- Keeps an armature's copper wire off its steel core and shaft.
- Core: 52.8 mm across, 32 high, with 12 slots from radius 12 to 24.4. Teeth are 2.8 wide with parallel sides, slot corners have radius 1.4, and mouths are 2.4 wide.
- On one end face four pegs, 2 mm across at radius 8.5, stand 0.25 proud.
- Shaft: 10 mm. At least 13 mm of its length is free beyond each end of the core.
- Wire: 1.0 mm enamelled, 28 in each slot, wound under tension. The end turns build up 10 mm high round the shaft.
- Magnets stand at radius 27 round the core.
- The winding reaches 130 °C and is varnished.
- One part number for both ends: 200,000 a year. Mouldings need draft.

Paper liners would mean twelve pieces a core, and something else for the end faces. One moulding pushed in from each end does both jobs. Glass-filled PA6 stays stiff at the winding's temperature and under the wire's pull.

Twelve sleeves reach 15.8 mm into the slots, so the two parts leave 0.4 mm between them at mid-core and never meet before they seat. The walls are about 0.85 mm, with 0.1 mm of play to the steel, and are open at the slot mouths for the wire. They taper by 0.5° to leave the mould.

A 1.2 mm plate, 52 mm across, covers the teeth. A hub 13.2 mm across stands 10 mm beyond it and keeps the end turns off the shaft. Its bore clears the shaft, so the part centres on the slots alone.

A groove 0.35 mm deep makes room for the pegs. It is needed at one end only, but having it in every part keeps both ends alike.

CAD program (CadQuery, mm):

```python
"""Slot insulator."""

from math import cos, radians, tan
import cadquery as cq

DRAFT = 0.5
SHAFT_D = 10
LAMINATIONS = 64
LAMINATION_T = 0.5
LOCK_R = 8.5
LOCK_D = 2
LOCK_H = 0.25
SLOTS, TOOTH, SLOT_FROM, SLOT_TO, SLOT_CORNER, SLOT_MOUTH = 12, 2.8, 12, 24.4, 1.4, 2.4
LINER = 0.95
LINER_PLAY = 0.1
LINER_LIP = 0.2
SPIDER_T = 1.2
SPIDER_D = 52
SPIDER_HUB = 13.2
END_TURNS = 10
CORE_H = LAMINATIONS * LAMINATION_T
SLOT_AT = 180 / SLOTS


def slot(inset=0, mouth=0, lip=0):
    """One armature slot along +x, smaller all round by `inset` and under the tooth tips by `lip` more, with a mouth of that width."""
    half = radians(SLOT_AT)
    start, end = SLOT_FROM + inset, SLOT_TO - lip - inset
    side = [(x, x * tan(half) - (TOOTH / 2 + inset) / cos(half)) for x in (start, end)]
    if mouth:
        side += [(end, mouth / 2), (SLOT_TO + 3.5, mouth / 2)]
    points = [(x, -y) for x, y in side] + side[::-1]
    return (
        cq.Sketch()
        .polygon(points + points[:1])
        .vertices("<X or >Y or <Y")
        .fillet(SLOT_CORNER - inset)
    )


def around(body):
    """The body of one slot, repeated for all the slots."""
    shape = body.val()
    return (
        cq.Workplane("XY")
        .polarArray(0, SLOT_AT, 360, SLOTS)
        .eachpoint(lambda loc: shape.moved(loc))
    )


def lock_groove():
    """The room in a slot insulator for the pegs of the last lamination."""
    depth = LOCK_H + 0.1
    return (
        cq.Workplane("XY")
        .circle(LOCK_R + LOCK_D / 2 + 0.3)
        .circle(LOCK_R - LOCK_D / 2 - 0.3)
        .extrude(-depth)
    )


def wire_rooms():
    """The twelve rooms that a slot insulator leaves for the wire."""
    room = (
        cq.Workplane("XY")
        .workplane(offset=-SPIDER_T)
        .placeSketch(slot(LINER, SLOT_MOUTH, LINER_LIP))
        .extrude(SPIDER_T + CORE_H / 2, taper=DRAFT)
    )
    return around(room)


liner = (
    cq.Workplane("XY")
    .placeSketch(slot(LINER_PLAY))
    .extrude(CORE_H / 2 - 0.2, taper=DRAFT)
)
hub = cq.Workplane("XY").circle(SPIDER_HUB / 2).extrude(-SPIDER_T - END_TURNS, taper=2 * DRAFT)
bore = (
    cq.Workplane("XY")
    .workplane(offset=-SPIDER_T - END_TURNS)
    .circle(SHAFT_D / 2 + 0.35)
    .extrude(SPIDER_T + END_TURNS, taper=1.5 * DRAFT)
)

result = (
    cq.Workplane("XY")
    .circle(SPIDER_D / 2)
    .extrude(-SPIDER_T)
    .union(hub)
    .union(around(liner))
    .cut(wire_rooms())
    .cut(lock_groove())
    .cut(bore)
)
```
